- Outer shell of a tabletop gas stove. It carries everything else. 60,000 a year.
- Datum: centre of the stove at table level; x right, y rear, z up.
- Top at z 83 carries a tray 574 × 344 mm, with M4 screws at (±257, ±142). The tray's well, 508 × 278 mm with 40 mm corners, hangs through.
- Front: three taps at x −142, 0 and 142, z 43. Each has a 6 mm spindle and M4 screws 13 mm above and below. A 494 × 65 mm fascia is centred at z 47.5.
- Rear: a 16 mm gas tube at x 210, z 22 comes in from below, with M4 screws 22 mm to each side. Hinge brackets are welded on at x ±241 to ±257, z 35 to 79.
- Inside the side walls a crossbar is welded at y 0, z 43 to 58.
- Load: 350 N down to rubber feet 1.5 mm thick at the corners.
- Burners draw about 2 litres of air a second from below. Heat, grease and washing.

The shell must be stiff, washable and open to air, with holes in three faces. I draw it in one piece from 0.61 mm DC01, pierce it, and enamel it after welding. It measures 580 × 350 mm with 32 mm corners, so a 3 mm margin shows round the tray.

The lower edge is arched 11 mm above the table on all four sides. That opens about 16,000 mm², so the air enters at only some 0.13 m/s. The edge is turned in 6.5 mm, which stiffens it and gives the feet a face at each corner.

The top window is 530 × 300 mm with 55 mm corners. Corners running parallel to the outside would have a 7 mm radius and swallow the tray's screw holes.

Spindle holes are 9 mm and M4 holes 5.2 mm, with room for enamel and for lining up. An 18 mm notch runs up from the lower edge, so the gas tube can rise into place with its fittings already welded on.

The model, in FreeCAD:

```python
"""Body."""

import math

import FreeCAD as App
import Part
from FreeCAD import Vector

WIDTH, DEPTH, CORNER = 580, 350, 32
BODY_H, EDGE_R, SHEET, TRIM = 83, 3, 0.61, 9
FOOT, ARCH_H, ARCH_RUN, ARCH_R, TOE_R = 37, 11, 13, 20, 8  # the same arch at the sides and rear
FLANGE, FLANGE_R = 6.5, 2.5  # the lower edge is turned in all round
WINDOW_INSET, WINDOW_R = 25, 55
SOLE_T = 1.5
KNOB_XS, KNOB_Z = (-142, 0, 142), 43
SPINDLE_HOLE, M4_HOLE = 9, 5.2  # with room for enamel and for lining up
TRAY_SCREWS = [(sx * (WIDTH / 2 - 33), sy * (DEPTH / 2 - 33)) for sx in (-1, 1) for sy in (-1, 1)]
WALL_SCREW = 13
PIPE_DROP = 21
PIPE_Z = KNOB_Z - PIPE_DROP
INLET_X = 210
PLATE_SCREW = 22
INLET_NOTCH = 18


def outline(inset, radius=None):
    """Length, width and corner radius of the body's outline, set in."""
    return WIDTH - 2 * inset, DEPTH - 2 * inset, radius or CORNER - inset


def block(length, width, radius, height):
    """A block with rounded corners, standing on z = 0."""
    box = Part.makeBox(length, width, height, Vector(-length / 2, -width / 2, 0))
    return box.makeFillet(radius, [e for e in box.Edges if e.BoundBox.ZLength > height / 2])


def arch(length, lift):
    """All that lies under the lower edge as seen along one axis, raised by lift."""
    slope = math.atan2(ARCH_H - SOLE_T, ARCH_RUN)
    toe = length / 2 - FOOT + lift * math.tan(slope / 2)
    half = [
        (length, -3 * TRIM),
        (length, SOLE_T + lift),
        (toe, SOLE_T + lift),
        (toe - ARCH_RUN, ARCH_H + lift),
    ]
    points = [Vector(x, -WIDTH, z) for x, z in half + [(-x, z) for x, z in half[::-1]]]
    form = Part.Face(Part.makePolygon(points + points[:1])).extrude(Vector(0, 2 * WIDTH, 0))
    toes = [
        e
        for e in form.Edges
        if e.BoundBox.YLength > WIDTH
        and abs(e.CenterOfMass.x) < length / 2
        and e.CenterOfMass.z < ARCH_H / 2
    ]
    form = form.makeFillet(TOE_R - lift, toes)
    tops = [
        e for e in form.Edges if e.BoundBox.YLength > WIDTH and e.CenterOfMass.z > ARCH_H / 2
    ]
    return form.makeFillet(ARCH_R + lift, tops)


def arches(lift):
    """All that lies under the body's lower edge, raised by lift."""
    sideways = arch(DEPTH, lift).rotated(Vector(0, 0, 0), Vector(0, 0, 1), 90)
    return arch(WIDTH, lift).fuse(sideways).removeSplitter()


def body_form(wall):
    """The body as a solid, or with a wall the room inside it."""
    form = block(*outline(wall), BODY_H - wall)
    top = max(form.Faces, key=lambda f: f.CenterOfMass.z)
    form = form.makeFillet(EDGE_R - wall, top.Edges)
    form = form.cut(arches(wall)).removeSplitter()
    sides = [f for f in form.Faces if f.BoundBox.ZLength > BODY_H / 2]
    lower = [e for f in sides for e in f.Edges if e.CenterOfMass.z < 2 * ARCH_H]
    return form.makeFillet(FLANGE_R - wall, lower)


def tap_holes():
    """Diameter, x and height of the holes behind the knobs."""
    holes = [(SPINDLE_HOLE, 0), (M4_HOLE, WALL_SCREW), (M4_HOLE, -WALL_SCREW)]
    return [(d, x, KNOB_Z + up) for x in KNOB_XS for d, up in holes]


def pierced(shell):
    """With the top's window, the holes for the taps, and the inlet's notch and screw holes."""
    window = block(*outline(WINDOW_INSET, WINDOW_R), SHEET).translated(
        Vector(0, 0, BODY_H - SHEET)
    )
    tray_screws = [
        Part.makeCylinder(M4_HOLE / 2, SHEET, Vector(x, y, BODY_H - SHEET)) for x, y in TRAY_SCREWS
    ]
    taps = [
        Part.makeCylinder(d / 2, DEPTH, Vector(x, 0, z), Vector(0, -1, 0))
        for d, x, z in tap_holes()
    ]
    left, right = INLET_X - INLET_NOTCH / 2, INLET_X + INLET_NOTCH / 2
    sides = Part.makePolygon(
        [Vector(left, 0, PIPE_Z), Vector(left, 0, 0), Vector(right, 0, 0), Vector(right, 0, PIPE_Z)]
    )
    crown = Part.Arc(
        Vector(right, 0, PIPE_Z),
        Vector(INLET_X, 0, PIPE_Z + INLET_NOTCH / 2),
        Vector(left, 0, PIPE_Z),
    ).toShape()
    notch = Part.Face(Part.Wire(sides.Edges + [crown])).extrude(Vector(0, DEPTH, 0))
    plate_screws = [
        Part.makeCylinder(
            M4_HOLE / 2, DEPTH, Vector(INLET_X + side * PLATE_SCREW, 0, PIPE_Z), Vector(0, 1, 0)
        )
        for side in (-1, 1)
    ]
    return shell.cut([window, notch] + tray_screws + taps + plate_screws)


body = body_form(0).cut(body_form(SHEET)).cut(block(*outline(FLANGE), 2 * ARCH_H))

result = pierced(body).removeSplitter()
Part.show(result)
```
